Around the rotor of a small outer-rotor motor, this part carries the magnets' field from pole to pole and forms the outer wall. It is held on the spigot of an aluminium cap (65.36 ±0.015 mm, 2.5 mm long, the last 1 mm notched for the magnets) and comes flush with the cap's 68 mm outside; measured from the cap's seat face, 22 glued magnets with an outer radius of 32.6 mm lie from 1.5 to 9.5 mm, each giving about 46 µWb, and a fixed rim begins at 10.2 mm. Expect 1,500 a year, used outdoors down to -10 °C, in damp air.

The field needs iron, so the ring is mild steel S235. It is turned from tube, with seat face, bore and outside in one chucking so that the thin wall runs true.

The bore is 65.3 mm: 0.05 mm of glue behind the magnets and 0.06 mm of press on the spigot. In the cold the aluminium gives back about 0.02 mm, less than the 0.03 mm left at the worst tolerances.

With the outside at 68 mm the wall is 1.35 mm. Half a pole's flux goes each way, 23 µWb / (1.35 x 9.7 mm) = 1.8 T, about as much as this steel usefully carries, so it can't be thinner.

At 9.7 mm long it covers the magnets by 0.2 mm and stays 0.5 mm off the fixed rim. A 0.3 mm chamfer leads the bore onto the spigot; the other edges are broken by 0.1 mm. Nickel plating keeps off rust.

The model, in FreeCAD:

```python
"""Flux ring.

z = 0 is the end toward the fixed rim; the cap's seat face is at z = RING_H."""

import FreeCAD as App
import Part
from FreeCAD import Vector

BODY_D = 68
RING_H = 9.7
SEAM_BREAK = 0.1
LEAD_IN = 0.3
BODY_R = BODY_D / 2
BOND = 0.05  # glue line
STATOR_D = 62
AIR_GAP = 0.4
MAGNET_T = 1.2
MAGNET_R = STATOR_D / 2 + AIR_GAP
RING_BORE_D = 2 * (MAGNET_R + MAGNET_T + BOND)

bore_r = RING_BORE_D / 2
section = Part.makePolygon([
    Vector(bore_r + SEAM_BREAK, 0, 0),
    Vector(bore_r, 0, SEAM_BREAK),
    Vector(bore_r, 0, RING_H - LEAD_IN),
    Vector(bore_r + LEAD_IN, 0, RING_H),
    Vector(BODY_R - SEAM_BREAK, 0, RING_H),
    Vector(BODY_R, 0, RING_H - SEAM_BREAK),
    Vector(BODY_R, 0, SEAM_BREAK),
    Vector(BODY_R - SEAM_BREAK, 0, 0),
    Vector(bore_r + SEAM_BREAK, 0, 0),
])
ring = Part.Face(section).revolve(Vector(0, 0, 0), Vector(0, 0, 1), 360)

result = ring
Part.show(result)
```
